Two removable covers of a storage server meet in a seam that must not leak radio noise. This part backs up the seam from below, and also limits how far the covers' spring catches can be pushed in.

From the machine's middle, front face and underside:
- Covers' undersides at z 175, seam at y 584. A conductive gasket 420 x 12 x 1.5 mm goes between and should be squeezed to 1.0 mm.
- Side walls' inner faces at x ±216.6; M3 screws come through from outside at y 594.5, z 168.5.
- Pads on the walls, faces at x ±214.1, with M3 screws at y 594.5, z 89.5.
- Catch leaves with inner faces at x ±215.8, near y 579 and 610, z 165 to 170: stop them after 1.7 mm.
- Free room from y 563 to 619, except for fan ducts from y 604 on (up to z 153, out to x ±199) and the tails of the catches' rivets, which reach in to x ±213.2 at y 576.5 and 612.5, z 110.5 and 119.
- It is taken out to reach plugs below. Yearly need: 2,000.

A folded channel of 1.0 mm galvanised steel spans the machine. Its top is at z 174, which leaves the gasket the 1.0 mm asked for. Flanges 14 mm deep along both long edges stiffen the span against the gasket's push.

The ends are folded down at x ±214.1, so a catch leaf starting at 215.8 meets them after 1.7 mm. Between these stops, a short tongue each side reaches out to the wall for the upper screw. A leg runs down to the pad for the lower one, and lies flat on it.

All four screws come from outside, where nobody can hold a nut behind them. Each hole is therefore an extruded, tapped M3 collar, which gives 2 mm of thread in 1 mm sheet. Four screws out, and the bridge lifts off the plugs. Punching and folding suit the volume.

The part in CadQuery (millimetres):

```python
"""Seam bridge. Carries the gasket under the seam of the covers; its legs stop the catches' leaves. It is unscrewed to reach the backplanes' plugs."""

import math

import cadquery as cq

T, R = 1, 1  # thickness, inside bend radius
B = T + R  # from an outside corner to the start of its bend
M3 = 3
COLLAR_H = 1
HEIGHT = 176
WIDTH = 438
TUB_T, SKIRT_GAP = 1.2, 0.2
XO = WIDTH / 2 - T - SKIRT_GAP  # outside of a wall
XI = XO - TUB_T  # inside of a wall
DIMPLE_AT = (594.5, 89.5)
DIMPLE_H = 2.5
CATCH_Y = 594.5
BRIDGE_X, BRIDGE_Y0, BRIDGE_Y1, BRIDGE_TOP, BRIDGE_SCREW = XI - DIMPLE_H, 569, 618.5, HEIGHT - T - 1, (CATCH_Y, 168.5)


def box(x0, x1, y0, y1, z0, z1):
    """A box between limits."""
    return cq.Workplane("XY", origin=(x0, y0, z0)).box(x1 - x0, y1 - y0, z1 - z0, centered=False)


def flange(a, b, out, up, height, t=T, r=R):
    """A square bend and its leg along the outside corner a-b. The leg points up, and its outer face looks out."""
    normal = cq.Vector(out).cross(cq.Vector(up))
    length = (cq.Vector(b) - cq.Vector(a)).dot(normal)
    c, m = r + t, math.sqrt(0.5)
    section = (
        cq.Workplane(cq.Plane(origin=a, xDir=out, normal=normal))
        .moveTo(-c, 0)
        .threePointArc((-c + c * m, c - c * m), (0, c))
    )
    if height > c:
        section = section.lineTo(0, height).lineTo(-t, height)
    return (
        section.lineTo(-t, c)
        .threePointArc((-c + r * m, c - r * m), (-c, t))
        .close()
        .extrude(length)
    )


BRIDGE_COLLARS = [(XI - T, *BRIDGE_SCREW), (BRIDGE_X - T, *DIMPLE_AT)]

x, top, y0, y1 = BRIDGE_X, BRIDGE_TOP, BRIDGE_Y0 + B + 1, BRIDGE_Y1 - B - 1

# the right half
bridge = box(0, x - B, BRIDGE_Y0 + B, BRIDGE_Y1 - B, top - T, top)
for y, out in ((BRIDGE_Y0, -1), (BRIDGE_Y1, 1)):
    bridge = bridge.union(flange((0, y, top), (x - B - 1, y, top), (0, out, 0), (0, 0, -1), 14))
for a, b, high in ((y0, CATCH_Y - 8, 9), (CATCH_Y + 8, y1, B)):
    bridge = bridge.union(flange((x, a, top), (x, b, top), (1, 0, 0), (0, 0, -1), high))

leg = (
    cq.Workplane("YZ", origin=(x - T, 0, 0))
    .polyline(
        [
            (CATCH_Y - 7, DIMPLE_AT[1] - 7),
            (CATCH_Y + 15, DIMPLE_AT[1] - 7),
            (CATCH_Y + 15, top - 9),
            (y1, top - 9),
            (y1, top - B),
            (CATCH_Y + 8, top - B),
            (CATCH_Y + 8, top - 20),
            (CATCH_Y - 7, top - 20),
        ]
    )
    .close()
    .extrude(T)
)
bridge = (
    bridge.union(leg)
    .union(box(x - B, XI - B, CATCH_Y - 6, CATCH_Y + 6, top - T, top))
    .union(flange((XI, CATCH_Y - 6, top), (XI, CATCH_Y + 6, top), (1, 0, 0), (0, 0, -1), 12))
)

# Extruded and tapped M3, standing on the sheet's face.
for place in BRIDGE_COLLARS:
    sheet = cq.Workplane("YZ", origin=place)
    bridge = bridge.union(sheet.circle((M3 + T) / 2).extrude(-COLLAR_H))
    bridge = bridge.cut(sheet.circle(M3 / 2).extrude(2, both=True))

result = bridge.mirror("YZ", union=True)
```
